- A sheet-steel console hangs from a swivel collar on its top. This part leads the load from the collar to the console's two sides.
- Datum: the swivel's axis, at the middle of the console's top. The top is 2 mm sheet, 120 mm deep; the sides are 506 mm apart inside.
- Collar: 108 mm across, above the sheet. Four M6 screws come up from below, on a 76 mm circle. The first is 16.5° from the console's long axis, anticlockwise from above, the rest at right angles.
- Cables come down the middle, through a 50 mm hole in the sheet.
- A computer begins 25 mm below the top's outer face.
- Load: 35 kg, and an operator leaning on the console with 300 N.
- 60 a year.

The console's top alone can't carry it. About 650 N hangs from the middle of a 506 mm span, which gives 65 N m at the collar's edge. On 2 mm sheet that would be some 800 MPa.

A flat bar under the sheet solves it: S235, 8 mm thick and 100 mm wide, at 65,000 / 1,067 mm³ = 61 MPa. If the operator leans on one end, that side takes 172 + 300 = 472 N. At 199 mm from the collar's edge this gives 94 N m and 88 MPa, still well below the steel's yield of 235 MPa. It reaches from side to side and is welded to both and to the shell, so the load goes straight into the upright walls. Its underside is 10 mm below the top, 15 mm clear of the computer.

The middle has a 50 mm hole for the cables, in line with the sheet's. Four 6.6 mm holes take the collar's screws, turned by 16.5° to suit it; 9.7 mm of steel remains between them and the cable hole.

It is cut by laser, with the small holes drilled in a jig, and powder coated with the console.

CAD program (CadQuery, mm):

```python
"""Console spine."""

import math
import cadquery as cq

SHEET = 2
CLEARANCE = {3: 3.4, 4: 4.5, 5: 5.5, 6: 6.6, 8: 9, 10: 11, 12: 13.5, 16: 17.5}
DUCT_D = 50
CONSOLE_AT, CONSOLE_W, CONSOLE_D = (2180, -1930, 1575), 510, 120  # middle of the top's front edge, in the machine; width; depth
SPINE_T = 8
POST_AT = (2735, -850, 1400)
DROP_AT = (CONSOLE_AT[0], CONSOLE_AT[1] + CONSOLE_D / 2)

ARM_ANGLE = math.degrees(math.atan2(DROP_AT[1] - POST_AT[1], DROP_AT[0] - POST_AT[0]))

# carries the console from its collar to its sides
result = (
    cq.Workplane("XY", origin=(0, 0, -SHEET))
    .rect(CONSOLE_W - 2 * SHEET, CONSOLE_D - 20)
    .extrude(-SPINE_T)
    .edges("|Z")
    .fillet(3)
    .faces(">Z")
    .workplane(origin=(0, 0, -SHEET))
    .hole(DUCT_D)
    .polarArray(76 / 2, 45 + ARM_ANGLE, 360, 4)
    .hole(CLEARANCE[6])
)
```
